Three M6 cap screws hold a laminate foot sole up against a load cell. We need one piece under their heads that spreads their pull over the laminate.

Datum is the midpoint between the two rear screws, x toward the toe. The screws stand at (0, ±7.5) and (14.5, 0) mm. The laminate's holes are 9.2 mm wide, because each holds a steel sleeve of 9 mm outside diameter that ends against your piece. Your piece lies in a pocket that is cut into the sole from below: its wall runs 7.2 mm round each hole's centre, with straight lines between. From the laminate's face, at the pocket's bottom, to the floor there are 14.9 mm, and the 6 mm screw heads must fit in there too without touching the floor.

When the wearer pushes off with his toes, the sole levers on the screws: about 1,700 N on each rear one and 840 N on the front one. Indoor use, with some damp from cleaning. Five a year.

An M6 head is 10 mm across and the laminate's hole 9.2, so a bare head would bear on about 12 mm²: 1,700 N would press it with 140 MPa. One common plate solves this for all three screws.

Its outline stays 0.2 mm inside the pocket's wall: it runs 7 mm round each hole's centre, with straight lines between. Less the laminate's holes, that leaves about 400 mm², and the whole pull of some 4,240 N gives 11 MPa.

It is laser-cut from 3 mm stainless 304 sheet, which needs no coating against damp, and then tumbled. The three holes are 6.6 mm, smaller than the sleeves, so the sleeves land on steel. With the heads on it, the plate leaves 5.9 mm to the floor.

CAD program (CadQuery, mm):

```python
"""Heel plate. Spreads the pull of the three screws over the laminate

The origin lies 23.5 mm toward the toe from the midpoint between the rear screws. z points up, and the top face bears on the laminate.
"""

import cadquery as cq

CLEAR = {2: 2.4, 2.5: 2.9, 3: 3.4, 4: 4.5, 5: 5.5, 6: 6.6}
CELL_X = 29.5
CELL_HOLES = [(53, -7.5), (53, 7.5), (38.5, 0)]
HEEL_PLATE_R, HEEL_PLATE_T = 7, 3

screws = [(CELL_X - x, y) for x, y in CELL_HOLES[::-1]]


def heel_face(r):
    """A three-lobed outline round the sole's screws."""
    return cq.Workplane("XY").polyline(screws).close().offset2D(r, "arc")


plate = (
    heel_face(HEEL_PLATE_R)
    .extrude(HEEL_PLATE_T)
    .faces(">Z")
    .workplane(origin=(0, 0, 0))
    .pushPoints(screws)
    .hole(CLEAR[6])
)

result = plate
```
